- Joins a centrifuge's removable rotor to its motor at 14,800 rpm.
- Datum: top end of the motor's hollow shaft, heights upward.
- Shaft: 8 mm bore, 12 mm outside. An M5 screw comes up inside it, its tip at -16 mm, and draws the spindle down.
- Rotor: conical mouth, 35° a side, 10.8 mm wide at 7 mm height, narrowing to an 8 mm H7 bore that ends at 18 mm. It must centre without play and lift off by hand.
- Hand nut: M6 thread from 29.5 to 36 mm; clamps with about 1,000 N.
- The rotor's cover snaps under a 5 mm ball centred at 46 mm, with about 4 N.
- Motor torque 0.08 N m; imbalance up to 66 N at rotor height.
- Spilled samples and ethanol; 4,000 a year.

Centring comes first: a rotor that shifts is out of balance. The cone locates it, and the seat above, 7.97 mm in the 8 mm bore, only steadies it. At 35° a side the cone can't wedge, yet carries 0.15 × 1,000 × 4.7 / sin 35° = 1.2 N m, fifteen times the motor's torque.

17-4PH is stainless and hard enough for a seat that rotors are dropped onto daily. It is turned from bar: shank and tapped hole first, then everything else while held by that shank, so the cone runs true to it.

- The shank is 7.99 mm thick and 24 mm long. An 11.5 mm collar seats on the shaft's end.
- The M5 hole is threaded 10 mm deep; the screw fills 8 mm.
- The thread relief, 4.6 mm, is the weakest clamped section: 1,000 N gives 60 MPa.
- A 3.6 mm stem carries the ball.
- The hand nut has to pass over the ball, but an M6 nut thread can be as narrow as 4.92 mm inside, 0.08 mm less than a 5 mm ball. So the ball is turned to 4.95 to 5.00 mm, and the nut's designer is asked for a thread 5.10 to 5.15 mm inside, which M6 still allows. The nut then clears the ball by at least 0.10 mm.

CAD program (OpenSCAD, mm):

```openscad
// Spindle. The top end of the motor's shaft, the datum for heights, is at z = 86 (COLLAR_Z).

$fn = 96;
eps = 0.01;

SHANK_TAP = 10;
SHANK_END = 62;
COLLAR_Z = 86;
COLLAR_D = 11.5;
CONE_ANGLE = 35;  // the cone centres and drives the rotor, and is too open to wedge
CONE_Z = 92.5;
SEAT_D = 8;
SEAT_TOP = 114.5;
THREAD_TOP = 123.5;
BALL_Z = 132;
BALL_D = 5;  // limits 4.95 and 5.00, so that the hand nut's thread passes over it
STEM_D = 3.6;
RELIEF_D = 4.6;
RELIEF_W = 1.5;
SHANK_FIT = SEAT_D - 0.01;
SEAT_FIT = SEAT_D - 0.03;

// A solid of revolution about z from [radius, height] corners.
module turned(points) {
    rotate_extrude() polygon(points);
}

function on_cone(d) = [d, CONE_Z + (COLLAR_D - d) / 2 / tan(CONE_ANGLE)];

// diameter, height
SPINDLE_FOOT = [
    [SHANK_FIT - 0.8, SHANK_END],
    [SHANK_FIT, SHANK_END + 1],
    [SHANK_FIT, COLLAR_Z],
    [COLLAR_D, COLLAR_Z]
];
SPINDLE_SEAT = [
    on_cone(COLLAR_D),
    on_cone(SEAT_FIT),
    [SEAT_FIT, SEAT_TOP - 0.5],
    [SEAT_FIT - 1, SEAT_TOP]
];
SPINDLE_THREAD = [
    [RELIEF_D, SEAT_TOP],
    [RELIEF_D, SEAT_TOP + RELIEF_W],
    [6, SEAT_TOP + RELIEF_W],
    [6, THREAD_TOP - 1.2],
    [STEM_D, THREAD_TOP]
];

outline = concat(SPINDLE_FOOT, SPINDLE_SEAT, SPINDLE_THREAD, [[STEM_D, BALL_Z]]);

difference() {
    union() {
        turned(concat(
            [[0, SHANK_END]],
            [for (p = outline) [p[0] / 2, p[1]]],
            [[0, BALL_Z]]
        ));
        translate([0, 0, BALL_Z]) sphere(d = BALL_D);
    }
    translate([0, 0, SHANK_END])
        turned([
            [0, -eps],
            [2.5, -eps],
            [2.5, SHANK_TAP],
            [2.1, SHANK_TAP],
            [2.1, SHANK_TAP + 2],
            [0, SHANK_TAP + 3.3]
        ]);
}
```
